A junction box is cast into the side of a robot's turntable, for lines that users add later. It needs a removable cover.

Datum: the lower left screw; x right, y up, in mm.

- M4 threads, 10 deep, at (0, 0), (208, 0), (247, 69), (164, 90), (127, 60) and (0, 60).
- The opening's corners: (7, 6), (204, 6), (215, 37), (237, 49), (239, 64), (166, 82), (129, 45), (7, 45).
- The milled seat round it reaches about 7 mm beyond the screws at the left, 9.5 mm at the bottom, 8 mm at the right and above the highest screw, and at least 11 mm above the two screws at y = 60.
- A later cable must be able to enter at (49, 28) through a 25 mm hole, shut until then by a standard push-in plug.
- It carries no load but knocks. Hands touch its edges.
- 300 a year.

A flat plate is enough, since the seat is milled and nothing presses on it. I cut it by laser from 2.5 mm 5052 aluminium, which resists damp and needs no bending. The odd outline costs nothing extra on a laser.

The edge stays on the seat and overlaps the opening by about 13 mm along the bottom and 14 mm along the left. All eight corners are rounded, by 5 to 8 mm. The plate is tumbled before painting, to take the sharpness off the cut edges.

Six 4.5 mm holes match the M4 threads. The 25 mm hole takes the plug, so a user can add a line without drilling.

CAD program (build123d, mm):

```python
"""Junction cover, seen from outside: x right, y up, z out from the seat. The lower left screw is at (-139, 241)."""

import math
from collections import namedtuple
from build123d import *

CLEAR = {3: 3.4, 4: 4.5, 5: 5.5, 6: 6.6, 8: 9, 10: 11, 12: 13.5}  # ISO 273
COVER_T = 2.5
JUNCTION = [(-146, 234, 5), (75, 234, 5), (86, 269, 8), (110, 282, 8), (116, 316, 6), (23, 339, 6), (-13, 309, 6), (-146, 309, 5)]
JUNCTION_SPOTS = [(-139, 241), (69, 241), (108, 310), (25, 331), (-12, 301), (-139, 301)]
JUNCTION_PLUG_AT, BLANK_HOLE = (-90, 269), 25


def outline(corners, plane=Plane.XY, inset=0.0):
    """A face through corners (x, y) or (x, y, radius), drawn in by inset all round."""
    points = [Vector(c[0], c[1]) for c in corners]
    turn = math.copysign(1, sum(a.cross(b).Z for a, b in zip(points, points[1:] + points[:1])))
    bends = []
    for k, corner in enumerate(corners):
        back, on = (points[k - 1] - points[k]).normalized(), (points[(k + 1) % len(points)] - points[k]).normalized()
        half, bisector = math.radians(back.get_angle(on)) / 2, (back + on).normalized()
        convex = turn * math.copysign(1, on.cross(back).Z)
        at = points[k] + bisector * (convex * inset / math.sin(half))
        radius = max(corner[2] - convex * inset, 0.5) if len(corner) > 2 and corner[2] else 0
        leg = radius / math.tan(half)
        bends.append([at + back * leg, at + bisector * (radius / math.sin(half) - radius), at + on * leg] if radius else [at])
    edges = []
    for bend, following in zip(bends, bends[1:] + bends[:1]):
        edges += [Edge.make_three_point_arc(*bend)] if len(bend) > 1 else []
        edges.append(Edge.make_line(bend[-1], following[0]))
    return plane * Face(Wire(edges))


Flat = namedtuple("Flat", "corners thickness holes windows", defaults=((),))


def sized(spots, d, centre=(0, 0)):
    return [(x + centre[0], y + centre[1], d) for x, y in spots]


JUNCTION_COVER = Flat(JUNCTION, COVER_T, sized(JUNCTION_SPOTS, CLEAR[4]) + sized([JUNCTION_PLUG_AT], BLANK_HOLE))
flat = JUNCTION_COVER

with BuildPart() as piece:
    with BuildSketch():
        add(outline(flat.corners))
        for x, y, d in flat.holes:
            with Locations((x, y)):
                Circle(d / 2, mode=Mode.SUBTRACT)
        for window in flat.windows:
            add(outline(window), mode=Mode.SUBTRACT)
    extrude(amount=flat.thickness)

result = piece.part
```
